Between an actuator's adapter plate and its rear housing, 2.8 mm apart, sits a flange that lines up the housing round the motor. Datum: the adapter's rear face.

- A ring 9.46 mm across stands out of the adapter by 0.7; centre on it.
- Four screw heads, 1.8 across and 0.8 high, lie on the adapter on 10.2 x 5.3 (width x height). They are driven from behind with this part in place.
- Four M1.2 screws pass through on 10.4 x 10.4.
- The motor is 8.0 across. Beside it stand two boards, 7.5 high, from 0.9 rearward; with their pads they reach 6.05 from the axis.
- Below, a strip 5.1 to 5.5 from the axis has a tail 4.8 wide that must pass through.
- The housing has a recess above the motor, 5.5 wide, up to 6.05 from the axis and 1.0 deep.
- Both neighbours are 13.5 square, with corners bevelled by 1.7. No thrust.

With no thrust to carry, room decides everything. The outline follows the neighbours, 13.5 mm square. A front wall 0.8 thick has a 9.5 bore that centres on the ring. Behind it a bay, 12.1 x 8.3, takes motor and boards and leaves 0.7 of side wall, or 0.65 where the screw heads' slots cut into it.

The adapter's screw heads need holes 2.0 wide, and these would just touch the bore. I open them into it as slots, which leaves no thin edge and lets the driver through. A slot 5.5 wide below passes the strip's tail.

On the rear, above the motor, a tongue 5.42 wide and 0.8 long enters the housing's recess and lines it up sideways, with 0.04 of play on each side. The M1.2 screws pass through 1.3 holes.

I mill it from 6061 in two set-ups: bore, outline and holes from the front, tongue and bay from the rear.

CAD program (CadQuery, mm):

```python
"""Motor flange. Its front wall centres it on the clamp ring; a tongue behind locates the housing."""

import math

import cadquery as cq

WIDTH = 13.5
LEAD_IN = 0.2
FIT = 0.04
EDGE = 0.1
MILL_R = 0.8
M12 = (1.2, 0.25, 2.3, 1.2, 0.9)
M12_LOW = (1.2, 0.25, 1.8, 0.8, 0.9)
REAR_PATTERN = (10.4, 10.4)
HIDDEN_PATTERN = (10.2, 5.3)  # the screw heads on the adapter
SCREW_PLAY = 0.1
CLAMP_D = 9.5
FLANGE_L = 2.8
CORNER, CORNER_R, SEAM = 1.7, 0.8, 0.15
BAY_W = 12.1
BAY_H = 8.3
LOFT_W = 5.5  # width of the strip's slot below the motor, and of the housing's recess above it
FLANGE_WALL, TONGUE_L = 0.8, 0.8


def corners(pattern):
    return [(sx * pattern[0] / 2, sy * pattern[1] / 2) for sx, sy in ((1, 1), (-1, 1), (-1, -1), (1, -1))]


def bevelled_block(w, h, corner, radius, length):
    return (
        cq.Workplane("XY")
        .rect(w, h)
        .extrude(length)
        .edges("|Z")
        .chamfer(corner)
        .edges("|Z")
        .fillet(radius)
    )


def bay():
    return (
        cq.Workplane("XY", origin=(0, 0, FLANGE_WALL))
        .rect(BAY_W, BAY_H)
        .extrude(FLANGE_L)
        .edges("|Z")
        .fillet(MILL_R)
    )


def loft_room(play=0):
    return (
        cq.Workplane("XY", origin=(0, 0, FLANGE_L))
        .rect(LOFT_W - play, BAY_W - play)
        .extrude(TONGUE_L)
        .edges("|Z")
        .fillet(MILL_R)
    )


def strip_way():
    """The lower half of the loft."""
    return (
        cq.Workplane("XY", origin=(0, -BAY_W / 4, 0))
        .rect(LOFT_W, BAY_W / 2)
        .extrude(FLANGE_L + TONGUE_L)
        .edges("|Z")
        .fillet(MILL_R)
    )


def head_slots():
    """Ways for the adapter screws, open to the bore."""
    width = M12_LOW[2] + 2 * SCREW_PLAY
    slots = cq.Workplane("XY")
    for x, y in corners(HIDDEN_PATTERN):
        slots = slots.pushPoints([(0.75 * x, 0.75 * y)]).slot2D(
            0.5 * math.hypot(x, y) + width, width, math.degrees(math.atan2(y, x))
        )
    return slots.extrude(FLANGE_L)


flange = (
    bevelled_block(WIDTH, WIDTH, CORNER, CORNER_R, FLANGE_L)
    .faces("<Z")
    .edges()
    .chamfer(EDGE)
    .faces(">Z")
    .edges()
    .chamfer(SEAM)
)
tongue = loft_room(play=2 * FIT).faces(">Z").edges().chamfer(LEAD_IN)
bore = cq.Workplane("XY").circle(CLAMP_D / 2).extrude(FLANGE_WALL + EDGE)
screw_holes = (
    cq.Workplane("XY")
    .pushPoints(corners(REAR_PATTERN))
    .circle((M12[0] + SCREW_PLAY) / 2)
    .extrude(FLANGE_L)
)

result = (
    flange.union(tongue)
    .cut(bay())
    .cut(bore)
    .cut(strip_way())
    .cut(head_slots())
    .cut(screw_holes)
)
```
